The long arm that presses a cable into its trench is stiffened by a truss, and a pair of these plates, 80 mm apart, anchors the truss's top tube to the arm's root. Measured rearward and down from the upper fold of the root's back plate, that plate runs to (330, 690) mm, the arm's roof runs from (290, 850) through (1170, 1520) to (2490, 2280), and the 80 mm tube starts at (130, 60) and falls rearward at 34°; two lighter truss tubes come down on the pair at about 1,160 and 1,270 mm rearward. When the vehicle is lifted in a sea the top tube may pull with 200 kN, shared by the pair; four plates are needed a year.

The tube's pull must spread into the root's back plate and the roof, both of which are thin. A deep web does that better than a bracket, so each side is one 10 mm S355 plate cut to follow both surfaces and welded along them.

At the top the plate is broad enough to hold about 240 mm of the tube. Half the pull, 100 kN, passes along that length with 100,000 / (240 x 10) = 42 MPa of shear.

From there the back edge falls more steeply than the tube, through (620, 680) to (1090, 1390), then runs close above the roof to a toe about 30 mm high, 1,820 mm rearward. The stiffness fades out gradually, with no hard stop where the roof would crack. The two lighter tubes stand on this lower part, on a folded cover that fits between the plates. The corner at the roof's fold is rounded to clear the bend.

CAD program (CadQuery, mm):

```python
"""Fin plate. y runs forward and z up, from the vehicle's origin; the upper fold of the root's back plate lies at (-2860, 2440)."""

import math
import cadquery as cq

SKIN_T = 12
HOOD_BACK = [(-2400, 2390), (-2860, 2440), (-3190, 1750)]
ROOF = [(-3150, 1590), (-4030, 920), (-5350, 160), (-6900, -250)]
FIN_T = 10
FIN_BACK = [(-3080, 2430), (-3480, 1760), (-3950, 1050), (-4680, 575)]


def polar(r, degrees, centre=(0, 0)):
    return centre[0] + r * math.cos(math.radians(degrees)), centre[1] + r * math.sin(math.radians(degrees))


def heading(a, b):
    return math.degrees(math.atan2(b[1] - a[1], b[0] - a[0]))


def crossing(start, a, b):
    """Where the vertical through start meets the line through a and b."""
    return start[0], a[1] + (start[0] - a[0]) * (b[1] - a[1]) / (b[0] - a[0])


toe = crossing(FIN_BACK[-1], *ROOF[1:3])
corners = [
    polar(40, heading(*HOOD_BACK[1:]), HOOD_BACK[1]),
    *FIN_BACK,
    toe,
    ROOF[1],
    crossing(HOOD_BACK[2], *ROOF[:2]),
    HOOD_BACK[2],
]

# each fold has an inside radius of three thicknesses
outline = cq.Sketch().polygon([*corners, corners[0]])
for corner, radius in [(FIN_BACK[1], 3 * FIN_T), (FIN_BACK[2], 3 * FIN_T), (ROOF[1], 3 * SKIN_T)]:
    outline = outline.reset().vertices(cq.selectors.NearestToPointSelector((*corner, 0))).fillet(radius)

result = cq.Workplane("YZ").placeSketch(outline.reset()).extrude(FIN_T)
```
